We need a holder for the downward-looking edge sensor of an indoor robot. An infrared emitter and a receiver sit side by side on a small board, 6.8 mm apart, each looking through its own lens. No light may pass from one to the other inside.

Take the tops of the two chassis bosses as datum. They stand 10.5 mm either side of centre and take 2.2 mm screws, which also clamp the board on top of your part. Below, the chassis floor lies 2 to 5 mm under the datum. Its opening is 14.8 mm long in the direction of the screws; across, it reaches 4.2 mm one way and 8 mm the other.

Each lens has a flange 4.95 mm square and 1.2 mm thick, with a gate scar on one side and a dome 4.1 mm across underneath. Its seat must lie 6.7 mm below the board. Expect floor dust and no load beyond the screws. 12,000 a year.

Crosstalk decides the shape: two separate wells in one block of black ABS, with at least 1.5 mm of opaque wall between them. At 12,000 a year it is moulded, and everything opens up or down, so a plain two-part mould does.

Each well is 5.3 mm square at the top and narrows to about 5.1 mm at the seat, so the 4.95 mm lens drops in and centres itself for gluing. A 2 mm groove on one side takes the gate scar; without it the lens would jam. The dome looks out through a 4.3 mm hole in a 1.8 mm floor, which keeps it recessed from knocks.

The ears are 1.5 mm thick and the wells go 5.2 mm below the datum, which makes the 6.7 mm to the board. The cup, 7.8 by 14.2 mm, passes the chassis opening with 0.3 mm at each end. The ears have 2.5 mm holes for the screws.

CAD program (FreeCAD, mm):

```python
"""Cliff housing. Opaque, with one well for the emitter and one for the receiver."""

import math
import FreeCAD as App
import Part
from FreeCAD import Vector


def lean(height, angle):
    return height * math.tan(math.radians(angle))


DRAFT = 1
SMALL_BOSS_D = 5.2
SMALL_CLEAR_D = 2.5
CLIFF_SCREW_Y = 10.5
CLIFF_CUP, CLIFF_EAR_T = (7.8, 14.2), 1.5
CLIFF_WELL, CLIFF_WELL_Y, CLIFF_LENS_Z = 5.3, 3.4, -5.2
LENS_D = 4.1


def outline(x0, x1, y0, y1, z, r=0):
    """A rectangular wire at height z; r rounds its corners."""
    if not r:
        points = [Vector(x, y, z) for x, y in ((x0, y0), (x1, y0), (x1, y1), (x0, y1))]
        return Part.makePolygon(points + points[:1])
    centres = ((x1 - r, y0 + r, 270), (x1 - r, y1 - r, 0), (x0 + r, y1 - r, 90), (x0 + r, y0 + r, 180))
    arcs = [Part.makeCircle(r, Vector(x, y, z), Vector(0, 0, 1), a, a + 90) for x, y, a in centres]
    edges = []
    for arc, following in zip(arcs, arcs[1:] + arcs[:1]):
        edges += [arc, Part.makeLine(arc.Vertexes[-1].Point, following.Vertexes[0].Point)]
    return Part.Wire(edges)


def drafted(bounds, root, tip, r=0):
    """A rectangle extruded from root to tip, narrowing by the draft; r rounds its corners at the root."""
    x0, x1, y0, y1 = bounds
    d = lean(abs(tip - root), DRAFT)
    return Part.makeLoft([
        outline(x0, x1, y0, y1, root, r),
        outline(x0 + d, x1 - d, y0 + d, y1 - d, tip, r - d if r else 0),
    ], True, True)


def pad(size):
    return -size[0] / 2, size[0] / 2, -size[1] / 2, size[1] / 2


def slot(length, width):
    """A slot along y, length between its end centres."""
    x, y = width / 2, length / 2
    return Part.Wire([
        Part.makeLine(Vector(x, -y, 0), Vector(x, y, 0)),
        Part.Arc(Vector(x, y, 0), Vector(0, y + x, 0), Vector(-x, y, 0)).toShape(),
        Part.makeLine(Vector(-x, y, 0), Vector(-x, -y, 0)),
        Part.Arc(Vector(-x, -y, 0), Vector(0, -y - x, 0), Vector(x, -y, 0)).toShape(),
    ])


floor = CLIFF_LENS_Z - 1.8
up = Vector(0, 0, CLIFF_EAR_T)
plate = Part.Face(outline(*pad(CLIFF_CUP), 0, 1.5)).extrude(up)
ears = Part.Face(slot(2 * CLIFF_SCREW_Y, SMALL_BOSS_D + 0.6)).extrude(up)
cup = drafted(pad(CLIFF_CUP), 0, floor, 1.5)
housing = plate.fuse(ears).removeSplitter().fuse(cup).removeSplitter()

for side in (-1, 1):
    housing = housing.cut(Part.makeCylinder(SMALL_CLEAR_D / 2, CLIFF_EAR_T, Vector(0, side * CLIFF_SCREW_Y, 0)))

    at = Vector(0, side * CLIFF_WELL_Y, 0)
    well = drafted(pad((CLIFF_WELL, CLIFF_WELL)), CLIFF_EAR_T, CLIFF_LENS_Z, 0.6)
    housing = housing.cut(well.translated(at))
    scar = drafted((0, CLIFF_WELL / 2 + 0.4, -1, 1), CLIFF_EAR_T, CLIFF_LENS_Z)  # room for the lens's gate scar
    housing = housing.cut(scar.translated(at))
    bore = Part.makeCylinder((LENS_D + 0.2) / 2, CLIFF_LENS_Z - floor, Vector(0, 0, floor))
    housing = housing.cut(bore.translated(at))

result = housing.removeSplitter()
Part.show(result)
```
